The arm bar of a worn support is 22 mm wide and ends 157 mm from its pivot, and this part covers the spring's end on its outer face. Distances along the bar are from the pivot, heights from that face. Two 6 mm pins stand 22 mm high at 57 and 73 mm, each with an M3 thread in its end. Their rollers reach 21.6 mm up and have a flange only at the foot. A loop of elastic tape, 15 mm wide and up to 10.3 mm from the second pin's axis, comes in from the pivot's side and sweeps to either flank as the arm moves. M4 screws pass through the bar at 125 and 149 mm and hold the cuff's slide beneath, so they must keep their tension. A fixed plate passes 25.5 mm above the face. Allow for a 100 N knock, sweat and dust, and 2,000 pieces a year.

The part must roof over the rollers, leave the tape free, and run down to a thin tail. That is a hollow wedge with several holes, which a mould makes in one shot at this number. Glass-filled nylon gives it stiffness.

The roof is 3 mm thick and lies 22 mm above the bar, on the first pin's end, where an M3 screw holds it. Being 0.4 mm above the rollers, it keeps rollers and tape on their pins, in the way that a second flange would. The second pin's end props it as well, so a 100 N knock is worst on the nose, 12 mm ahead of the first pin. There the roof is 22 mm wide, less 7 mm for the screw's head: 100 x 12 / (15 x 3² / 6) gives about 53 MPa. Moist glass-filled nylon breaks at about 100 MPa, so the nose holds.

The throat is open at the front and on both flanks up to 84 mm, just clear of the tape. Behind it a hollow ramp falls from 25 to 4 mm, so the walls stay near 3 mm and cool evenly.

Nylon creeps under a screw. The tail therefore has stepped bores of 8.2 and 12.2 mm for metal sleeves, which take the M4 screws' clamping force. A sleeve's shank is 2.5 mm long and its head 1.5 mm thick. With a bore just as deep as the head, the nylon under it would be 2.5 mm thick too, so a moulding that comes out slightly thick would take the force itself, and the screws would lose their tension. The 12.2 mm bore is therefore 1.6 mm deep, which leaves 2.4 mm of nylon. The mould is to keep that to plus or minus 0.05, and the sleeve's designer is asked to keep the shank to 2.5 mm, plus or minus 0.05, so that the shank is never the shorter. The tail then has at most 0.2 mm of play under the heads, and the M3 screw holds the part on its pin. The sides have 1 degree of draft.

CAD program (build123d, mm):

```python
"""Spring bracket."""

import math
from build123d import *

SCREW_HEAD = {3: 6.72, 4: 8.96, 5: 11.2}
CLEARANCE = {3: 3.4, 4: 4.5, 5: 5.5}
SUNK = 0.1  # a head's depth under its face
THRUST_T = 4
ARM_ROLLER_D = 10
FORK_W = 16
SPRING_PLY = 1
SPRING_TURNS = 5
SPRING_Z = 23
SPRING_T = SPRING_TURNS * SPRING_PLY
BAR_T = 5
BAR_W = 22
BAR_L = 157
BAR_SCREWS = (125, 149)
ARM_PIN_AT = 57
ANCHOR_AT = 73
BAR_FACE = THRUST_T + BAR_T
LIP_UNDER, BRACKET_WALL, BRACKET_TAIL, BRACKET_RAMP = SPRING_Z + FORK_W / 2, 3, 4, (85, 110)
LIMITER_D, LIMITER_HEAD_D, LIMITER_HEAD, LIMITER_PLAY = 8, 12, 1.5, 0.2  # sleeves in the bracket, so that the cuff's screws clamp only metal
LIMITER_GAP = 0.1  # under a sleeve's head: the nylon there is 2.4 +-0.05 thick, and the sleeve's shank 2.5 +-0.05 long
SPINE_WALL = 2.5
DRAFT = 1


def corners(points):
    """For each (x, y) or (x, y, radius) of a closed outline: where its rounding starts, its middle and where it ends."""
    flat, out = [Vector(*p[:2]) for p in points], []
    for k, point in enumerate(points):
        here, back, on = flat[k], (flat[k - 1] - flat[k]).normalized(), (flat[(k + 1) % len(flat)] - flat[k]).normalized()
        radius, half = point[2] if len(point) > 2 else 0, math.radians(back.get_angle(on)) / 2
        if radius and half < 1.56:
            reach = radius / math.tan(half)
            out.append((here + back * reach, here + (back + on).normalized() * radius * (1 / math.sin(half) - 1), here + on * reach))
        else:
            out.append((here, None, here))
    return out


def outline(points):
    """The face inside a polygon with rounded corners."""
    turns, edges = corners(points), []
    for (start, middle, end), (following, _, _) in zip(turns, turns[1:] + turns[:1]):
        if middle is not None:
            edges.append(Edge.make_three_point_arc(start, middle, end))
        if (following - end).length > 1e-6:
            edges.append(Edge.make_line(end, following))
    face = Face(Wire(edges))
    return face if face.normal_at().Z > 0 else -face


def drafted(points, z0, z1, angle=DRAFT):
    """A prism on that outline at z0, whose sides lean in by angle up to z1."""
    flat, top = [Vector(*p[:2]) for p in points], []
    turn = math.copysign(1, sum(a.cross(b).Z for a, b in zip(flat, flat[1:] + flat[:1])))
    lean = (z1 - z0) * math.tan(math.radians(angle)) * turn
    for k, p in enumerate(points):
        come, go = (flat[k] - flat[k - 1]).normalized(), (flat[(k + 1) % len(flat)] - flat[k]).normalized()
        corner = flat[k] + Vector(0, 0, 1).cross(come + go) * (lean / (1 + come.dot(go)))
        top.append((corner.X, corner.Y, p[2] - lean * math.copysign(1, come.cross(go).Z) if len(p) > 2 and p[2] else 0))
    return Solid.make_loft([Pos(0, 0, z0) * outline(points).outer_wire(), Pos(0, 0, z1) * outline(top).outer_wire()], ruled=True)


def box_outline(x0, x1, y0, y1, radius=0):
    return [(x0, y0, radius), (x1, y0, radius), (x1, y1, radius), (x0, y1, radius)]


def symmetric(half):
    """An outline from its half on the +y side."""
    return [*half, *((p[0], -p[1], *p[2:]) for p in half[::-1] if p[1])]


def turned(profile):
    """A piece turned about z from its (radius, z) corners."""
    with BuildPart() as piece:
        with BuildSketch(Plane.XZ):
            add(outline(profile))
        revolve(axis=Axis.Z)
    return piece.part


def countersunk(size, depth, sunk=SUNK):
    """The room for an ISO 10642 screw below a face at z = 0."""
    head, hole = SCREW_HEAD[size] / 2 + sunk, CLEARANCE[size] / 2
    return turned([(0, 0), (head, 0), (hole, hole - head), (hole, -depth), (0, -depth)])


ARM_PIN_L = LIP_UNDER - BAR_FACE
BRACKET_H = ARM_PIN_L + BRACKET_WALL
BRACKET_PLAN = [(45, 5, 5), (61, 13.5, 10), (88, 12.5, 30), (112, 9.5, 30), (BAR_L, 9.5, 3)]


def bracket_block(drop=0):
    """The bracket's side view, as a slab across it."""
    run, rise = BRACKET_RAMP[1] - BRACKET_RAMP[0], BRACKET_H - BRACKET_TAIL
    back = drop * (math.hypot(run, rise) - run) / rise
    side = [(0, -5), (BAR_L + 5, -5), (BAR_L + 5, BRACKET_TAIL - drop), (BRACKET_RAMP[1] - back, BRACKET_TAIL - drop, 8 + drop), (BRACKET_RAMP[0] - back, BRACKET_H - drop, 8 - drop), (0, BRACKET_H - drop)]
    return extrude(Plane.XZ * outline(side), BAR_W, both=True, mode=Mode.PRIVATE)


def bracket_body():
    with BuildPart() as body:
        add(drafted(symmetric(BRACKET_PLAN), 0, BRACKET_H + 1))
        add(bracket_block(), mode=Mode.INTERSECT)
        with Locations([(x, 0, BRACKET_TAIL) for x in BAR_SCREWS]):
            CounterBoreHole((LIMITER_D + LIMITER_PLAY) / 2, (LIMITER_HEAD_D + LIMITER_PLAY) / 2, LIMITER_HEAD + LIMITER_GAP)
        with Locations((ARM_PIN_AT, 0, BRACKET_H)):
            add(countersunk(3, BRACKET_WALL), mode=Mode.SUBTRACT)
    return body.part


def bracket_room():
    """The open throat for the spring's eye, and the hollow under the ramp."""
    wall = ANCHOR_AT + ARM_ROLLER_D / 2 + SPRING_T + 1
    with BuildPart() as room:
        add(drafted(symmetric([(wall + SPINE_WALL, 10), (BRACKET_RAMP[1] - 5, 7.6)]), -1, BRACKET_H))
        add(drafted(box_outline(1, wall, 1 - BAR_W, BAR_W - 1), -1, BRACKET_H))
        add(bracket_block(BRACKET_WALL), mode=Mode.INTERSECT)
        fillet([e for e in room.edges() if e.bounding_box().max.Z > 0 and len([f for f in room.faces() if e in f.edges() and f.normal_at().Z > 0.2]) < 2], 1.2)
    return room.part


with BuildPart() as piece:
    add(bracket_body())
    add(bracket_room(), mode=Mode.SUBTRACT)

result = piece.part
```
